A hollow shaft carries torque from a gear wheel behind a robot's elbow housing to a reducer in front. Positions count from the housing's rear face, minus being forward. 600 a year.

- Reducer's hub: internal spline of module 2, 36 teeth, 25°, from −198 to −170 mm.
- Ball bearing 80 × 100 × 10 mm, in the housing from −10 to 0 mm. It is slid on from the front.
- Gear wheel: the same internal spline, hub from 4 to 40 mm. It goes on from the rear and must be held endways.
- A second shaft runs inside. Parts up to 45 mm across must pass through on assembly, and its 40 × 52 × 7 mm bearing sits in this shaft from 6 to 13 mm.
- The next wheel turns from 48 mm on.
- Torque 60 N m at peak, 1,100 rpm, in grease.

Torque hardly matters: the thinnest loaded stretch, a tube of 66 / 52 mm, sees 60,000 / 34,700 = 1.7 MPa. The parts that go over it and through it set the diameters.

The bore is 48 mm, so the 45 mm parts pass, and opens to 52 at 6 mm for the inner bearing. Outside, both splines have tips of 76 mm, less than the 80 mm bearing seat, so the bearing slides over the front one. A collar of 86 mm, from 0 to 4 mm, stops the bearing on one side and the gear wheel on the other. Behind the wheel a groove of 62 mm takes a circlip. The shaft ends at 46 mm, 2 mm short of the next wheel.

In front of the rear spline and behind the front one it is turned down to 66 mm, just under their roots, which gives the hob its run-out.

It is turned from quenched and tempered 42CrMo4 tube, which saves drilling 241 mm, and the splines are hobbed. At this load they need no hardening, so nothing distorts.

CAD program (build123d, mm):

```python
"""Outer shaft. z runs backward along its axis, and the housing's rear face lies at z = 150."""

import math
from typing import NamedTuple
from build123d import *

def polar(radius, angle):
    return radius * math.cos(math.radians(angle)), radius * math.sin(math.radians(angle))


class Turned(NamedTuple):
    """A stepped round piece along z from start: (diameter, where that step ends), outside and inside."""
    start: float
    outside: list
    inside: list = []
    lead: float = 0.5


class Teeth(NamedTuple):
    """Involute teeth from low to high along z, the first on +x; each is thinner by the backlash."""
    module: float
    count: int
    low: float
    high: float
    angle: float = 20
    backlash: float = 0.13


SHAFT_4_BEARING = (80, 100, 10)
SHAFT_5_BEARING = (40, 52, 7)
RING_FIT = 0.012
HOUSING_BACK = 150
SPLINE_4 = Teeth(2, 36, 174, 190, 25, 0.06)
SHAFT_5_SEAT = 156
SPLINE_4_FRONT = SPLINE_4._replace(low=-45, high=-20)
SHAFT_4 = Turned(-45, [(76, -20), (66, 136), (SHAFT_4_BEARING[0] + RING_FIT, HOUSING_BACK), (86, 154), (66, 174), (76, 190), (62, 192.65), (65, 196)], [(48, SHAFT_5_SEAT), (SHAFT_5_BEARING[1], 196)])


def outline(corners, plane=Plane.XZ):
    """A polygon of corners (u, v) or (u, v, fillet radius)."""
    ends = []
    for before, here, after in zip(corners[-1:] + corners[:-1], corners, corners[1:] + corners[:1]):
        p = Vector(*here[:2])
        if len(here) == 2:
            ends.append([p])
            continue
        a, b = (Vector(*before[:2]) - p).normalized(), (Vector(*after[:2]) - p).normalized()
        half = math.acos(a.dot(b)) / 2
        run = here[2] / math.tan(half)
        ends.append([p + a * run, p + (a + b).normalized() * (here[2] / math.sin(half) - here[2]), p + b * run])
    return closed(ends, plane)


def closed(stretches, plane=Plane.XY):
    """A face bounded by points and three-point arcs, with straight lines between them."""
    edges = []
    for here, after in zip(stretches, stretches[1:] + stretches[:1]):
        if len(here) == 3:
            edges.append(Edge.make_three_point_arc(*here))
        if (Vector(here[-1]) - Vector(after[0])).length > 1e-6:
            edges.append(Edge.make_line(here[-1], after[0]))
    face = Face(Wire(edges))
    return plane.location * (face if face.normal_at().Z > 0 else -face)


def contour(shape, side):
    """(radius, z) along the outside (side 1) or the bore (side -1) of a turned piece. Each corner that looks to an end has a lead-in."""
    steps = shape.outside if side > 0 else shape.inside
    sizes, points, low = [side * d for d, _ in steps], [], shape.start
    for k, (d, high) in enumerate(steps):
        first, last = (d > 0 and all(s < sizes[k] - 2 * shape.lead for s in others) for others in (sizes[:k], sizes[k + 1:]))
        points += [(d / 2 - side * shape.lead, low), (d / 2, low + shape.lead)] if first else [(d / 2, low)]
        points += [(d / 2, high - shape.lead), (d / 2 - side * shape.lead, high)] if last else [(d / 2, high)]
        low = high
    return points or [(0, shape.start), (0, shape.outside[-1][1])]


def half_section(shape):
    return outline(list(dict.fromkeys(contour(shape, 1) + contour(shape, -1)[::-1])))


def half_tooth(module, teeth, radius, backlash, angle=20):
    """Half the angle that an involute tooth spans at a radius."""
    pitch = module * teeth / 2
    here, there = math.radians(angle), math.acos(min(pitch * math.cos(math.radians(angle)) / radius, 1))
    return math.degrees((math.pi * module / 2 - backlash) / (2 * pitch) + math.tan(here) - here - math.tan(there) + there)


def toothed(module, teeth, backlash, angle=20):
    """The outline of spur or spline teeth, the first on +x; their tips run on past the blank."""
    pitch = module * teeth / 2
    root, tip = pitch - 1.25 * module, pitch + 1.1 * module
    foot = max(root, pitch * math.cos(math.radians(angle)))
    flank = [(r, half_tooth(module, teeth, r, backlash, angle)) for r in (foot, (foot + tip) / 2, tip)]
    stretches = []
    for k in range(teeth):
        at = 360 * k / teeth
        stretches += [[polar(root, at - flank[0][1])], [polar(r, at - a) for r, a in flank], [polar(r, at + a) for r, a in flank[::-1]], [polar(root, at + flank[0][1])]]
    return closed(stretches)


def cut_teeth(teeth):
    with BuildSketch(Plane.XY.offset(teeth.low)) as gaps:
        Circle(teeth.module * (teeth.count / 2 + 1.5))
        add(toothed(teeth.module, teeth.count, teeth.backlash, teeth.angle), mode=Mode.SUBTRACT)
    extrude(gaps.sketch, amount=teeth.high - teeth.low, mode=Mode.SUBTRACT)


with BuildPart() as shaft:
    revolve(half_section(SHAFT_4), axis=Axis.Z)
    cut_teeth(SPLINE_4_FRONT)
    cut_teeth(SPLINE_4)

result = shaft.part
```
